- Energy store on the DC bus of an 800 W mains supply. It keeps the converter running through 10 ms without mains.
- The bus stands at 390 V; the converter works down to 317 V and draws 842 W.
- Datum: the middle of its two board holes, on the board's top face. The holes are 1.6 mm wide and 10 mm apart, on a line across the case. The board is 1.6 mm thick.
- Room: 16.5 mm to the left and 16.3 mm to the right of the datum, 32.7 mm up to an insulated cover, 54 mm forward to a screw head, 2 mm rearward.
- Cooling air flows along the case, up to 65 °C.
- It is soldered in and must not rely on its leads alone under handling shocks; bedding compound is available.
- 100,000 a year.

Ten milliseconds at 842 W is 8.4 J. Between 390 and 317 V that takes 2 × 8.4/(390² − 317²) = 326 µF, or about 410 µF if the part is 20% low. The next standard value is 470 µF, and 450 V is the usual rating above a 390 V bus. Only an aluminium electrolytic packs this into the space; I buy a 105 °C type.

Its can is 30 mm in diameter and 50 mm long. Upright it would pass the 32.7 mm ceiling by far, so it lies along the case, in line with the air. That leaves 2.7 mm above it and more than 1 mm at each side.

The can's rear end is 3 mm in front of the lead holes. Both leads leave it at axis height, 15 mm up, bend down at once and go through the board with 1.4 mm to solder. Its round side rests on the board, where the bedding compound takes the shocks. Life at full ripple current is to be tested.

CAD program (CadQuery, mm):

```python
"""Bulk capacitor. 30 x 50, lying; its leads are bent down behind it."""

import cadquery as cq

BOARD_T = 1.6
LEAD = 1.3
LEAD_OUT = 1.4
LEADS = {"line choke": [(10, -5), (10, 5), (-10, 5), (-10, -5)], "boost choke": [(0, -7), (0, 7)], "bulk": [(-5, 0), (5, 0)],
         "bridge": [(0, 12.5), (0, 2.5), (0, -5), (0, -12.5)], "switch": [(0, 5.45), (0, 0), (0, -5.45)], "diode": [(0, 5.45), (0, -5.45)],
         "transformer": [(-6, -15), (6, -15)] + [(3 * k, 15) for k in range(-5, 6)]}


def block(x0, x1, y0, y1, z0, z1):
    """A box, by its faces."""
    return cq.Workplane("XY", origin=(x0, y0, z0)).box(x1 - x0, y1 - y0, z1 - z0, centered=False)


def leads(kind, top):
    """A part's leads, from `top` down through the board."""
    return (
        cq.Workplane("XY", origin=(0, 0, top))
        .pushPoints(LEADS[kind])
        .circle(LEAD / 2)
        .extrude(-(top + BOARD_T + LEAD_OUT))
    )


can = (
    cq.Workplane("XZ", origin=(0, -3, 15))
    .circle(15)
    .extrude(50)
    .edges("%CIRCLE")
    .fillet(1)
)
can = can.union(leads("bulk", 15))
for u, _ in LEADS["bulk"]:
    can = can.union(block(u - 0.8, u + 0.8, -3, 0.8, 14.2, 15.8))

result = can
```
